A robot arm's base joint, built 600 times a year with one of these in each, needs a fixed guard that leads two cable bundles of 12 and 10 mm, with plugs up to 33 mm across, through a greased reducer whose 50 mm bore turns round it at about 1,000 rpm. With the seat face on the base's iron shelf as zero, the guard stands in a 48 mm bore that runs down to −14 mm; a recess 57 mm wide surrounds it up to the reducer's fixed face at +4 mm, a 48 mm lip seal in the turret runs on it between +113 and +121 mm, and the turret's boss ends at +125 mm. The bundles twist by ±170° inside it, and no grease may reach them.

The seal and the shelf both ask for 48 mm outside, which leaves 1 mm all round inside the turning bore. I turn the piece from thick-walled C45 tube, since a lip seal wants a smooth steel surface, and leave the tube's own 40 mm bore unmachined. That passes the 33 mm plugs and leaves a 4 mm wall.

The foot is 48.06 mm, a press fit of 0.06 mm that holds the tube and closes the way down for grease. A collar, 56 mm across and 3.8 mm high, sets the height on the shelf. It ends 0.2 mm under the reducer's face, so the tube cannot climb out.

The top stands at +128 mm, 7 mm past the seal and 3 mm above the boss, so the cables bend over the tube's edge and stay off the lip. Both ends of the bore have 1 mm chamfers to spare the bundles.

The turret is lowered over the tube with its seal already in, so the tube's top has to spread the lip. A 48 mm seal asks for a start at 44.5 mm or less. A chamfer of 1 mm at 45° would start at 46 mm, and the lip might fold under and let grease through to the bundles. So I make the outer chamfer 5 mm long at 20° to the axis; it starts at 44.4 mm and ends 2 mm above the seal.

The model, in CadQuery:

```python
"""Cable tube."""

import cadquery as cq

LEAD_IN = 0.5
PRESS = 0.06
SEAL_LEAD = (1.8, 5)  # width and height, 20 degrees to the axis: it spreads the seal's lip as the turret comes down

SHELF_UNDER = 163
CABLE_TUBE, CABLE_TUBE_BORE, CABLE_TUBE_COLLAR, CABLE_TUBE_SEAT, CABLE_TUBE_TOP = 48, 40, 56, 177, 305


def cable_tube_profile():
    """z = 0 is the underside of the collar. The foot is pressed into the base, and the lip seal runs on the top."""
    inside, outside, foot, collar = CABLE_TUBE_BORE / 2, CABLE_TUBE / 2, (CABLE_TUBE + PRESS) / 2, CABLE_TUBE_COLLAR / 2
    low, high = SHELF_UNDER - CABLE_TUBE_SEAT, CABLE_TUBE_TOP - CABLE_TUBE_SEAT
    return [
        (inside + 1, low),
        (foot - LEAD_IN, low),
        (foot, low + LEAD_IN),
        (foot, 0),
        (collar, 0),
        (collar, 3.8),
        (outside, 3.8),
        (outside, high - SEAL_LEAD[1]),
        (outside - SEAL_LEAD[0], high),
        (inside + 1, high),
        (inside, high - 1),
        (inside, low + 1),
    ]


result = cq.Workplane("XZ").polyline(cable_tube_profile()).close().revolve(360, (0, 0), (0, 1))
```
